Lower half of a floor robot's dust bin, holding 0.2 kg of dirt and drawn out rearward by hand. Depths are from the robot's top, distances aft of its axis, in mm.

- Upper half meets it 26.5 deep; underside 62 deep, rear radius 152.
- Bay: 150 wide at 3.5 aft, opening 8° a side; from 75.5 aft it slants out at 60°, but below 49.5 deep two tongues keep the 8° to 98 aft; their round tips reach 106 aft, and their backs run out to the slant at 45°.
- Rails: 3 proud, 53.4 to 56 deep, 40 to 70 aft.
- Guide pads on the tongues: 0.85 proud, as deep as the rails, 88 to 100 aft.
- Stop ribs: 67 to each side of the middle, meeting the bin's front 4.5 aft.
- Door: 120 wide, on 2 mm pins 17 aft, 58 deep.
- Filter: 96 x 28, centred 32.8 deep, in a wall 52 aft. The lugs on its flange are 105 across, 48.6 to 50.2 aft.
- Fan motor: in a 28.8 mm rubber collar, 98 aft.
- Two spring contacts, 35.5 and 42 deep, on the right-hand slant, 87 aft.
- Latch: 26 wide, 8 to 28 deep in the rear wall, pressed 4 down against a spring that stands 142 aft and bears on the base 41.5 deep.
- Upper half's screws, 2.6 mm: from below, 12 aft and 66.5 to each side, 97.5 aft and 104.5 to each side, and 141 aft and 20 to the left; from above, 73 aft and 60 to each side.

Exhaust leaves aft. 100,000 a year.

All these seats have to agree with each other, so the base is one ABS moulding with 2 mm walls, thinned to 1.5 mm along the sides forward of the ears, from 32 to 51 mm deep. Its sides stay at least 0.8 mm clear of the bay's walls, but only 0.25 mm clear of the guide pads, which steady its rear. Grooves take the rails with 0.4 mm a side. Their upper walls lie 0.4 mm over the rails, so the bin hangs on them. Chamfers on the front edges of the ears lift a bin that is offered too low.

Three cross walls part door, dirt, filter and fan. A rebate in the seam round dirt and suction takes a tongue of the upper half, because a plain butt joint would leak air past the filter. Sprung fingers hold the filter, and a ring on the floor holds the motor's collar. The exhaust slots open straight to the rear, so slides can draw them. A recess 54 mm wide under the rear edge gives fingers a grip. It is cut into the bevel there, 8 mm deep at its front wall and running out to nothing at the rim.

CAD program (CadQuery, mm):

```python
"""Bin base. x runs aft from the robot's axis, y to its left, z down from its top.

BIN_FLOOR and BIN_CEILING are named as the bin lies upside down: the ceiling is this half's floor."""

import math
import cadquery as cq

THIN = 1.8
FINE = 0.6
PRESS = 0.03
COVER_SCREW = (2.6, 9.5)
PILOT = {2.9: 2.3, 2.6: 2.05, 2.2: 1.75, 1.7: 1.35}
BODY_R = 152
LIP_Z = 43.5
RIM_R = 149
BEVEL_Z = 49.5
FLAT_R = 126
UNDER_Z = 62
BAY_X, BAY_Y, BAY_FLARE, BAY_R = 3.5, 75, 8, 4
EAR_X, EAR_ANGLE, EAR_Z = 75.5, 60, 49
TONGUE_X, TONGUE_R, TONGUE_ANGLE = 116, 9, 45
RAIL_W = 3
EAR_LEAD = (2, 1)
CONTACT_ALONG = 23
CONTACT_Z = (35.5, 42)
STUD_X = 2.2
PIN_D = 2
MOTOR_D = 24.4
BIN_WALL, BIN_PLAY, BIN_X, BIN_Z, SEAM_Z, LEDGE_Z, GROOVE_Z = 2, 0.8, 4.5, 5.8, 26.5, 32, (53, 59.6)
GROOVE_D = RAIL_W + 0.4 - BIN_PLAY  # the bay's rails centre the bin as it goes home
BIN_R, BIN_FLOOR, BIN_CEILING = 151.6, BIN_Z + BIN_WALL, UNDER_Z - BIN_WALL
BIN_SCREWS = [(12, -66.5), (12, 66.5), (97.5, -104.5), (97.5, 104.5), (141, 20)]
TIE_SCREWS, TIE_Z = [(73, -60), (73, 60)], 48  # two more, from above, draw the seam shut at the filter's wall and the bulkhead
LAP_T, LAP_H, LAP_PLAY = 0.95, 2, 0.05  # tongue and rebate in the seam round the dirt and the suction
VENT_Z, VENT_H, VENT_ANGLES, VENT_BARS = (19.5, 23.3, 29.7, 33.5, 37.3), 2, (18.5, 47.5), (25.7, 33.3, 40.7)
GRIP_R, GRIP_W, GRIP_Z, BIN_MARK_X = 134, 54, 49.8, 77
HINGE = (17, 58)
HATCH_W = 120
KNUCKLE_R = 2.3
JAMB_X = 27.5
TRAY = (112.4, 40, 4, 32.8)
DOOR_GASKET = (-2.2, 2.3, 3)
LATCH_W = 26
LATCH_Z = (8, 28)
LATCH_TRAVEL = 4
LATCH_SPRING_X, LATCH_SEAT_Z = 142, 41.5
FILTER_W = 96
FILTER_H = 28
FILTER_Z = 32.8
FILTER_FLANGE = 3
FILTER_WALL_X = 52
BULKHEAD_X = 62
FLANGE_X = (48.6, 50.2)
FILTER_LUG = (1.5, 8)
FILTER_BARB = 0.8
BARB_RAMPS = (30, 40)
FAN_X = 98
CONTACT_STUD = (-3.2, 0, 2 + PRESS, 4, 0.7, 0.2)  # tip, neck, shank, head, its height, corners


def tan(degrees):
    return math.tan(math.radians(degrees))


def polar(r, degrees, centre=(0, 0)):
    return centre[0] + r * math.cos(math.radians(degrees)), centre[1] + r * math.sin(math.radians(degrees))


def corners(points):
    """Each corner's place and radius, the heading on the way to it and the turn taken there, in degrees."""
    for before, p, after in zip(points[-1:] + points[:-1], points, points[1:] + points[:1]):
        heading = math.degrees(math.atan2(p[1] - before[1], p[0] - before[0]))
        leaving = math.degrees(math.atan2(after[1] - p[1], after[0] - p[0]))
        yield p[:2], p[2] if len(p) > 2 else 0, heading, math.remainder(leaving - heading, 360)


def outline(points, plane):
    """A closed wire on the workplane through the corners (x, y) or (x, y, radius)."""
    path = plane
    for i, (at, radius, heading, turn) in enumerate(corners(points)):
        reach = radius * tan(abs(turn) / 2)
        start = polar(-reach, heading, at)
        path = path.lineTo(*start) if i else path.moveTo(*start)
        if radius:
            middle = polar(math.hypot(radius, reach) - radius, heading + turn / 2 + math.copysign(90, turn), at)
            path = path.threePointArc(middle, polar(reach, heading + turn, at))
    return path.close()


def symmetric(points):
    """The outline of which the points are the left half."""
    return points + [(p[0], -p[1], *p[2:]) for p in reversed(points)]


def between(x0, x1, y0, y1):
    return [(x0, y0), (x1, y0), (x1, y1), (x0, y1)]


def grown(points, by):
    """The corners of the outline offset outward; sharp corners stay sharp."""
    area = sum(a[0] * b[1] - b[0] * a[1] for a, b in zip(points, points[1:] + points[:1]))
    by_right, result = math.copysign(1, area) * by, []
    for at, radius, heading, turn in corners(points):
        x, y = polar(by_right / math.cos(math.radians(turn / 2)), heading + turn / 2 - 90, at)
        result.append((x, y, radius + math.copysign(1, turn) * by_right if radius else 0))
    return result


def level(z):
    return cq.Workplane("XY", origin=(0, 0, z))


def loft(*outlines):
    return cq.Workplane(obj=cq.Solid.makeLoft([o.val() for o in outlines], True))


def prism(points, z0, z1, angle=FINE):
    """The outline, true to size at z0, extruded to z1; it narrows on the way by the draft angle, or widens if that is negative."""
    if not angle:
        return outline(points, level(z0)).extrude(z1 - z0)
    return loft(outline(points, level(z0)), outline(grown(points, -abs(z1 - z0) * tan(angle)), level(z1)))


def block(x0, x1, y0, y1, z0, z1, angle=0):
    return prism(between(x0, x1, y0, y1), z0, z1, angle)


def post(d, z0, z1, at=(0, 0), angle=FINE):
    """A round post or hole of diameter d at z0 that widens toward z1 by the draft angle."""
    height, start, way = abs(z1 - z0), cq.Vector(*at, z0), cq.Vector(0, 0, z1 - z0)
    if angle:
        return cq.Workplane(obj=cq.Solid.makeCone(d / 2, d / 2 + height * tan(angle), height, start, way))
    return cq.Workplane(obj=cq.Solid.makeCylinder(d / 2, height, start, way))


def bore(d, z0, z1, at=(0, 0)):
    return post(d, z0, z1, at, 0)


def pilot(screw, mouth, bottom, at):
    """The cored hole for a thread-forming screw."""
    return post(PILOT[screw[0]], mouth, bottom, at, -FINE)


def handed(*solids):
    """The solids on the left and their mirror images on the right."""
    return [*solids, *(s.mirror("XZ") for s in solids)]


def bay_side(x):
    return BAY_Y + (x - BAY_X) * tan(BAY_FLARE)


EAR = (EAR_X, bay_side(EAR_X))
CONTACT_AT = polar(CONTACT_ALONG, -EAR_ANGLE, (EAR[0], -EAR[1]))  # on the bay's right-hand slanted wall


def bay_plan(tongues, grow=0):
    """The bin bay at the height of its walls, or at that of the two tongues that overlap the bin's ears."""
    far = polar(70, EAR_ANGLE, EAR)
    tip = (TONGUE_X, bay_side(TONGUE_X))
    reach = (tip[1] - EAR[1] + (tip[0] - EAR[0]) * tan(TONGUE_ANGLE)) / (tan(EAR_ANGLE) + tan(TONGUE_ANGLE))
    corner = [(*tip, TONGUE_R), (EAR[0] + reach, EAR[1] + reach * tan(EAR_ANGLE))] if tongues else [EAR]
    return grown(symmetric([(BAY_X, BAY_Y, BAY_R), *corner, far, (BODY_R + 30, far[1])]), grow)


def contact_holes(d, x0, x1):
    x, y = CONTACT_AT
    return cq.Workplane("YZ", origin=(x + x0, 0, 0)).pushPoints([(y, z) for z in CONTACT_Z]).circle(d / 2).extrude(x1 - x0)


def bin_prism(tongues, inset, z1, angle=FINE):
    """The bin's plan, from the seam to z1."""
    front = block(BIN_X + inset, 2 * BODY_R, -BODY_R, BODY_R, SEAM_Z, z1, angle)
    return prism(bay_plan(tongues, -BIN_PLAY - inset), SEAM_Z, z1, angle).intersect(front)


def bin_base_body(inset=0):
    wall, rim = BIN_R - inset, RIM_R - inset
    points = [(0, SEAM_Z), (wall, SEAM_Z), (wall - 0.17, LIP_Z - inset, 1.2 if not inset else 0), (rim + 0.1, LIP_Z - inset), (rim, BEVEL_Z - inset / 2), (FLAT_R - inset / 3, UNDER_Z - inset), (0, UNDER_Z - inset)]
    profile = outline(points, cq.Workplane("XZ")).revolve(180, (0, 0, 0), (0, 1, 0)).rotate((0, 0, 0), (0, 0, 1), -90)
    return bin_prism(False, inset, EAR_Z - inset).union(bin_prism(True, inset, UNDER_Z + 1)).intersect(profile)


def side_strip(depth, x0, x1, z0, z1, angle=0):
    """A strip along the bin's left side, from outside to that depth."""
    edge = BIN_PLAY + depth
    return prism([(x0, bay_side(x0) - edge), (x1, bay_side(x1) - edge), (x1, bay_side(x1) + 1), (x0, bay_side(x0) + 1)], z0, z1, angle)


def grip_plan(z, grow):
    radius, half, corner = GRIP_R - grow, GRIP_W / 2 + grow, 4 + grow
    y = half - corner
    x = math.sqrt((radius + corner) ** 2 - y ** 2)
    angle = math.degrees(math.atan2(y, x))
    (end_x, end_y), (mid_x, mid_y) = polar(radius, angle), polar(corner, 135 + angle / 2, (x, y))
    return (
        level(z)
        .moveTo(170, -half)
        .lineTo(x, -half)
        .threePointArc((mid_x, -mid_y), (end_x, -end_y))
        .threePointArc((radius, 0), (end_x, end_y))
        .threePointArc((mid_x, mid_y), (x, half))
        .lineTo(170, half)
        .close()
    )


def grip_recess(grow=0):
    z0, z1 = GRIP_Z - grow, UNDER_Z + 1
    return loft(grip_plan(z0, grow), grip_plan(z1, grow + (z1 - z0) * tan(3)))


def bin_recesses(grow=0):
    """The finger recess, the well under the latch's spring, and the screw wells."""
    wells = [post(5.3 + 1.5 * grow, SEAM_Z + BIN_WALL - grow, UNDER_Z + 1, p, 0.5) for p in BIN_SCREWS]
    return [grip_recess(grow), post(9 + 1.5 * grow, LATCH_SEAT_Z + BIN_WALL - grow, GRIP_Z + 1, (LATCH_SPRING_X, 0)), *wells]


def vents(rows):
    """The exhaust slots on the left; they open straight to the rear."""
    y0, y1 = (polar(BIN_R, a)[1] for a in VENT_ANGLES)
    inside = bore(2 * (BIN_R - BIN_WALL - 0.8), 0, 50)
    return [cq.Workplane("YZ", origin=(90, 0, 0)).center((y0 + y1) / 2, z).slot2D(y1 - y0, VENT_H).extrude(BIN_R - 90).cut(inside) for z in rows]


def vent_bars(z0, z1):
    inner, outer, bars = BIN_R - BIN_WALL - 1.2, BIN_R - 1.4, []
    for y in (polar(BIN_R, a)[1] for a in VENT_BARS):
        ends = [(inner, y - 1.1), (outer, y - 1.1), (outer, y + 1.1), (inner, y + 1.1)]
        bars.append(prism([(math.sqrt(r ** 2 - side ** 2), side) for r, side in ends], z0, z1, -FINE))
    return bars


def partitions():
    """The door's jamb, the filter's wall and the bulkhead behind it, from the seam to this half's floor."""
    jamb, wall, bulkhead = (block(x, x + BIN_WALL, -100, 100, SEAM_Z, UNDER_Z, -FINE) for x in (JAMB_X, FILTER_WALL_X, BULKHEAD_X))

    def opening(width, height, z):
        return block(0, 100, -width / 2, width / 2, z + height / 2, 2 * SEAM_Z - UNDER_Z, -FINE)

    return [jamb.cut(opening(TRAY[0] + 2 * DOOR_GASKET[0], TRAY[1] + 2 * DOOR_GASKET[0], TRAY[3])), wall.cut(opening(FILTER_W, FILTER_H, FILTER_Z)), bulkhead]


def lap():
    """The rebate for the top's tongue along the partitions and the walls between them."""
    inner, outer, top = BIN_WALL - LAP_T - LAP_PLAY, BIN_WALL + 2 * LAP_PLAY, SEAM_Z + LAP_H + 4 * LAP_PLAY
    plan = bin_prism(False, inner, top, 0)
    rebate = plan.cut(bin_prism(False, outer, top, 0))
    for x in (JAMB_X, FILTER_WALL_X, BULKHEAD_X):
        rebate = rebate.union(block(x + inner, x + outer, -100, 100, SEAM_Z, top))
    return rebate.intersect(plan).intersect(block(JAMB_X + inner, BULKHEAD_X + outer, -100, 100, SEAM_Z, top))


def filter_finger():
    """Springs aside as the filter's lug is pushed or pulled past its two ramps."""
    x, y, (entry, hold) = FLANGE_X[0] - 0.06, FILTER_W / 2 + FILTER_FLANGE + FILTER_LUG[0], BARB_RAMPS
    root, crest, tip = x + 0.3 / tan(hold), x - FILTER_BARB / tan(hold), y - FILTER_BARB
    nose = crest - 0.6 - 1.5 / tan(entry)
    return prism([(root, y + 0.3), (crest, tip), (crest - 0.6, tip), (nose, tip + 1.5), (nose, y + 2.7), (root, y + 2.7)], FILTER_Z - FILTER_LUG[1] / 2, BIN_CEILING + 1, -FINE)


def hinge_holes(d, y0, y1):
    x, z = HINGE
    return handed(cq.Workplane(obj=cq.Solid.makeCylinder(d / 2, y1 - y0, cq.Vector(x, y0, z), cq.Vector(0, 1, 0))))


def ear_lead():
    """The chamfer on the front edge of the left ear."""
    wide, high = EAR_LEAD
    face = BIN_PLAY + (EAR_Z - SEAM_Z) * tan(FINE)
    profile = [(face - wide, EAR_Z - 2 * high), (face + wide, EAR_Z), (face - wide, EAR_Z)]
    wedge = outline(profile, cq.Workplane("XZ", origin=(0, 2, 0))).extrude(2 - 45)
    wedge = wedge.rotate((0, 0, 0), (0, 0, 1), EAR_ANGLE - 90).translate((*EAR, 0))
    return wedge.cut(prism(bay_plan(True), EAR_Z - 3, EAR_Z + 1, 0))


def doorway():
    """The opening for the door in this half's front wall."""
    half = HATCH_W / 2 + 0.3
    return block(0, BIN_X + BIN_WALL + 0.5, -half, half, UNDER_Z + 1, SEAM_Z, -0.5)


def latch_window():
    half = LATCH_W / 2 + 0.2
    return block(BIN_R - 5, BIN_R + 1, -half, half, LATCH_Z[1] + LATCH_TRAVEL, SEAM_Z, -FINE)


def stud_holes():
    return [contact_holes(CONTACT_STUD[3] + 0.4, -2, STUD_X), contact_holes(2, STUD_X, STUD_X + 2.6)]


(hinge_x, hinge_z), half = HINGE, HATCH_W / 2 + 0.3
base = bin_base_body().cut(bin_base_body(BIN_WALL))

inner = [*bin_recesses(BIN_WALL), *partitions(), *handed(side_strip(5, BIN_X, EAR_X, GROOVE_Z[0] - BIN_WALL, UNDER_Z, -FINE))]
inner += handed(block(hinge_x - KNUCKLE_R, hinge_x + KNUCKLE_R, half, BAY_Y - 2, hinge_z - KNUCKLE_R, UNDER_Z, -FINE), filter_finger())  # seats of the door's pins
inner += [post(5.6, TIE_Z, UNDER_Z, p) for p in TIE_SCREWS]
inner += [post(MOTOR_D + 7.4, 52, UNDER_Z, (FAN_X, 0)).cut(post(MOTOR_D + 4.2, UNDER_Z, 51, (FAN_X, 0))).cut(block(FAN_X - 7, FAN_X + 7, -20, 0, UNDER_Z, 51, -FINE))]  # socket of the motor's collar
inner += [post(3.4, LATCH_SEAT_Z - 3, LATCH_SEAT_Z + 1, (LATCH_SPRING_X, 0)).union(post(3.4, LATCH_SEAT_Z - 3, LATCH_SEAT_Z - 5.5, (LATCH_SPRING_X, 0), -25))]  # its point finds the latch's spring
inner += [block(145, RIM_R, -2.8, 2.8, LIP_Z - BIN_WALL, UNDER_Z, -FINE).rotate((0, 0, 0), (0, 0, 1), 8)]  # ties the rear screw's well to the rim
inner += [block(0, STUD_X + THIN, -2.8, 2.8, CONTACT_Z[0] - 3, EAR_Z, -FINE).translate((*CONTACT_AT, 0))]  # backs the contact studs
limit = bin_base_body(BIN_WALL / 2)
for feature in inner:
    base = base.union(feature.intersect(limit))

openings = bin_recesses()
openings += handed(side_strip(0.55, 0, EAR_X - 0.5, LEDGE_Z, UNDER_Z + 1, -FINE), side_strip(GROOVE_D, 0, EAR_X - 2, *GROOVE_Z))
openings += [doorway(), block(0, hinge_x + 4.3, -half, half, BIN_CEILING - 0.1, UNDER_Z + 1), latch_window()]
openings += handed(*vents(VENT_Z[2:]))
for opening in openings:
    base = base.cut(opening)

for bar in handed(*vent_bars(SEAM_Z, LIP_Z - 1)):
    base = base.union(bar)

holes = [bore(2.9, SEAM_Z - 1, SEAM_Z + 3, p) for p in BIN_SCREWS] + stud_holes() + hinge_holes(PIN_D - PRESS, half - 1, BAY_Y)
holes += [pilot(COVER_SCREW, TIE_Z, BIN_CEILING - 1, p) for p in TIE_SCREWS] + [lap()] + handed(ear_lead())
holes += [bore(5, UNDER_Z - 0.4, UNDER_Z + 1, (BIN_MARK_X, 0))]
for hole in holes:
    base = base.cut(hole)

result = base
```
